When a delivery robot's lid is shut, a latch holds a wire loop under its front edge. This part joins the loop to a plastic post inside the lid.

Measured from the loop's centre:
1. The loop is 3 mm stainless wire; its two legs stand at x = ±7.
2. The post's underside is 46 x 22 mm. It is hollow above the legs, over 23 x 14 mm, and takes 2.9 mm screws at x = ±17.
3. A thief's pull on the lid reaches the loop as 221 N, away from the post.
4. Only 5.5 mm lies between the post and the rim below it, screw heads (2.4 mm) included.
5. Rain and spilt drinks reach it.
6. 200 a year.

The pull bends this part between the wire's legs and the screws, 10 mm further out. Each side carries 110 N: 110 x 10 = 1,100 N mm. A strip 22 mm wide and 2 mm thick, less the wire's hole, has a section modulus of 12.6 mm3 and sees 87 MPa. Stainless 304 yields at about 205.

Thickness is also limited from below: 2 mm and a 2.4 mm head leave 1.1 mm above the rim, and 3 mm would leave almost nothing.

The same stainless as the wire lets the legs be welded in. They pass through 3.1 mm holes, and the weld lies on the upper side, in the post's hollow. The plate fills the post's 46 x 22 mm. It is laser cut and deburred, with corners of 2 mm radius.

CAD program (CadQuery, mm):

```python
"""Striker plate."""

import cadquery as cq

STRIKER_WIRE = 3
STRIKER_HALF = 7
STRIKER_PLATE = (46, 22, 2)
STRIKER_SCREW = 17
CLEAR = {2: 2.4, 3: 3.4, 4: 4.5, 5: 5.5, 6: 6.6}

result = (
    cq.Workplane("XY")
    .box(*STRIKER_PLATE, centered=(True, True, False))
    .edges("|Z")
    .fillet(2)
    .faces(">Z")
    .workplane(origin=(0, 0, 0))
    .pushPoints([(s * STRIKER_SCREW, 0) for s in (-1, 1)])
    .hole(CLEAR[3])
    .pushPoints([(s * STRIKER_HALF, 0) for s in (-1, 1)])
    .hole(STRIKER_WIRE + 0.1)
)
```
